The last intermediate gear of a model servo needs a wheel that turns a ten-tooth steel pinion of module 0.5, shift +0.4, whose upper end is turned down to 5.5 mm to enter it and stands 0.1 mm out of its upper face. A ten-tooth steel pinion of module 0.4, 20°, shift +0.4, drives it at 9 mm centres and 3.5:1, with 50 N at the teeth and 0.35 N m at stall, greased, at up to 400 rpm; its teeth run from 0.05 to 3.55 mm below the upper end of the wheel's own pinion. The output wheel's face lies 3.3 mm below that end, each gear having 0.15 mm of float toward the other, a fixed bush lies 0.05 mm above it, and a 6.6 mm output shaft stands at 10.75 mm centres. It must be kept light, and 50,000 are needed a year.

Contact stress at stall sets the thickness, and the output wheel below limits it. At 2.6 mm the stress is 138 × 2.5 × √(49.4 / (2.6 × 4) × 4.5/3.5), about 850 MPa, close to where 7075-T6 first yields. The wheel then stands 0.6 mm above the output wheel and keeps 0.3 mm with all float taken up. Wear is the accepted weak point, and hard anodising covers the flanks.

It has 35 teeth of module 0.4, shifted in by 0.4 to suit the driving pinion. The tips measure 14.48 mm across and pass the output shaft with 0.2 mm to spare.

The middle is drilled 4.2 mm and broached to the shape of the pinion's ten turned-down teeth, 0.02 mm tight. The torque is carried by the tooth flanks; a plain round press fit would rely on friction alone. Both faces are flat, so the wheel is a simple turned disc before it is broached and hobbed.

The part in FreeCAD (millimetres):

```python
"""Third wheel. z runs down from its upper face, 0.1 mm below its pinion's upper end; both faces are alike."""

import math
import FreeCAD as App
import Part
from FreeCAD import Vector

MODULE = (0.3, 0.3, 0.4, 0.5)  # by stage
PINION_TEETH = (12, 12, 10, 10)
WHEEL_TEETH = (48, 48, 35, 33)
WHEEL_FACE = (1, 1.4, 2.6, 5)  # at stall the last two meshes bear 850 and 885 MPa at the pitch point; 7075-T6 first yields at about 900
PRESSURE_ANGLE, SHIFT = 20, 0.4  # pinions are shifted out, wheels in
PINION_BACKLASH, WHEEL_BACKLASH = 0.02, 0.04  # the wheels' leaves room for hard anodising
SPIGOT_D = {1: 3.9, 2: 4.4, 3: 5.5}  # each pinion's teeth are turned down to this and pressed into its wheel
WHEEL_PILOT = {1: 3.2, 2: 3.4, 3: 4.2}  # drilled ahead of the broach
PRESS = 0.02


def polar(r, degrees):
    return Vector(r * math.cos(math.radians(degrees)), r * math.sin(math.radians(degrees)), 0)


def tip_d(module, teeth, shift):
    return module * (teeth + 2 + 2 * shift)


def involute_teeth(module, teeth, shift, backlash, outside_d):
    """A spur gear's outline with a tooth on +x and round roots."""
    alpha = math.radians(PRESSURE_ANGLE)
    pitch_r, pitch = module * teeth / 2, 360 / teeth
    base_r, root_r, tip_r = pitch_r * math.cos(alpha), pitch_r - module * (1.25 - shift), outside_d / 2
    form_r = math.hypot(base_r, pitch_r * math.sin(alpha) - module * (1 - shift) / math.sin(alpha))
    thickness = module * (math.pi / 2 + 2 * shift * math.tan(alpha)) - backlash

    def flank(r, tooth, side):
        roll = math.acos(base_r / r)
        half = thickness / (2 * pitch_r) + math.tan(alpha) - alpha - math.tan(roll) + roll
        return polar(r, tooth * pitch + side * math.degrees(half))

    radii = (form_r, (form_r + tip_r) / 2, tip_r)
    arcs = []
    for k in range(teeth):
        arcs.append(Part.Arc(*(flank(r, k, -1) for r in radii)))
        arcs.append(Part.Arc(flank(tip_r, k, -1), polar(tip_r, k * pitch), flank(tip_r, k, 1)))
        arcs.append(Part.Arc(*(flank(r, k, 1) for r in radii[::-1])))
        arcs.append(Part.Arc(flank(form_r, k, 1), polar(root_r, (k + 0.5) * pitch), flank(form_r, k + 1, -1)))
    return Part.Face(Part.Wire([arc.toShape() for arc in arcs]))


def wheel_d(stage):
    return tip_d(MODULE[stage], WHEEL_TEETH[stage], -SHIFT)


def wheel_teeth(stage):
    return involute_teeth(MODULE[stage], WHEEL_TEETH[stage], -SHIFT, WHEEL_BACKLASH, wheel_d(stage))


def star_teeth(gear):
    """What a wheel's broach cuts: its own pinion's turned-down teeth, a little tight."""
    return involute_teeth(MODULE[gear], PINION_TEETH[gear], SHIFT, PINION_BACKLASH + PRESS, SPIGOT_D[gear] - 2 * PRESS)


gear = 3

wheel = wheel_teeth(gear - 1).extrude(Vector(0, 0, WHEEL_FACE[gear - 1]))
wheel = wheel.cut(star_teeth(gear).extrude(Vector(0, 0, WHEEL_FACE[gear - 1])))
wheel = wheel.cut(Part.makeCylinder(WHEEL_PILOT[gear] / 2, WHEEL_FACE[gear - 1]))

result = wheel
Part.show(result)
```
